- Holds a temperature probe's metal pot and its seal in the end of a steel stem. The pot must not touch the steel.
- Datum: the stem's tip, depth measured inwards.
- The stem is threaded M10 × 1 to 14 mm depth, then 9.1 mm wide to 16 mm. There a 60° cone narrows it to 8.3 mm, which goes on to a floor at 20 mm. A 6.4 mm hole runs on through the floor.
- An O-ring, 6 × 1.5 mm, seals between the pot and the 8.3 mm bore. It needs 2 mm of length above the floor.
- The pot is 6 mm across and 28 mm long, and reaches through the floor's hole to 33 mm depth. Its outer end lies at 5 mm depth and is threaded M6 × 1 for 4 mm. It must not turn or shift during fitting.
- Air pushes the pot inwards with 2.8 N; the cable may be pulled or pushed.
- The cable, 3.4 mm across, leaves along the axis, so tools reach in only from the tip. Its far end stays bare until the gland is on.
- In air, about 120 °C at most. 300 a year.

The gland has to insulate, hold a thread and stand 120 °C. PEEK does all three and turns cleanly.

It is 13 mm long, from the pot's end at 5 mm depth to the ring's room at 18 mm. Outside it has 7 mm of M10 × 1; inside, 4 mm of M6 × 1. Both threads have one pitch, so once both have caught, each turn carries the gland as far along the pot as into the stem, and the pot stays still. Until the inner thread catches, though, the gland can push the pot in by up to one pitch, 1 mm, and there it misses the brief. The cable must be held lightly taut until then, and the probe must be laid with 1 mm of slack inside the pot's inner end. Both threads are cut in one chucking so that they run true. The inner thread then holds the pot against push and pull.

Below it the bore is 6.1 mm, a guide that is to keep the pot clear of the steel. The thread has play, so the pot can lean across the bore's 9 mm, from 9 to 18 mm depth, and so stray 0.05 + 0.1 × 15 / 9 = 0.22 mm at its own end, 33 mm deep. The floor's hole leaves it 0.2 mm, so there it can touch the steel and misses the brief. The bore must be 6.05 mm: then the pot strays 0.025 + 0.05 × 15 / 9 = 0.11 mm. A small conical shoulder, from 8.7 to 8.2 mm, lands on the stem's cone. It centres the gland and stops it there, not on the ring. The 8.2 mm nose only keeps the ring in.

A slot, 1.5 mm wide and deep, crosses the outer end for a forked key that straddles the cable and the pot's end. The key's prongs must fit between the pot's 6 mm and the 8.9 mm inside the stem's thread.

CAD program (OpenSCAD, mm):

```openscad
// Stem gland. Screws down on the stem's cone, keeps the ring in and centres the pot clear of the steel.
// Both threads have one pitch, so that once both have caught it runs onto the pot without moving it.
// Z = 0 is the gland's outer end, 5 mm under the stem's tip; Z points out of the stem.

$fn = 96;

POT_D = 6;
POT_THREAD = 4;
STEM_BORE = 9.1;
SEAL_BORE = 8.3;
SEAL_ROOM = 2;
STEM_CONE = 16;
STEM_CUP = 20;
LEAD_IN = 30;
GLAND_D = 10;
GLAND_THREAD = 7;
GLAND_SHANK = 8.7;
GLAND_SUNK = 5;
GLAND_PLAY = 0.1;
GLAND_SLOT = 1.5;
GLAND_L = STEM_CUP - SEAL_ROOM - GLAND_SUNK;
eps = 0.01;

// How far under the stem's tip its cone has the diameter d.
function cone_depth(d) = STEM_CONE + (STEM_BORE - d) / 2 / tan(LEAD_IN);

r = GLAND_D / 2;
shank = GLAND_SHANK / 2;
nose = (SEAL_BORE - GLAND_PLAY) / 2;
bore = (POT_D + GLAND_PLAY) / 2;

module gland() {
    difference() {
        rotate_extrude()
            polygon([
                [POT_D / 2, 0],
                [POT_D / 2, -POT_THREAD],
                [bore, -POT_THREAD],
                [bore, -GLAND_L],
                [nose, -GLAND_L],
                [nose, GLAND_SUNK - cone_depth(2 * nose)],
                [shank, GLAND_SUNK - cone_depth(GLAND_SHANK)],
                [shank, shank - r - GLAND_THREAD],
                [r, -GLAND_THREAD],
                [r, 0]
            ]);
        translate([-GLAND_D, -GLAND_SLOT / 2, -GLAND_SLOT])
            cube([2 * GLAND_D, GLAND_SLOT, GLAND_SLOT + eps]);
    }
}

gland();
```
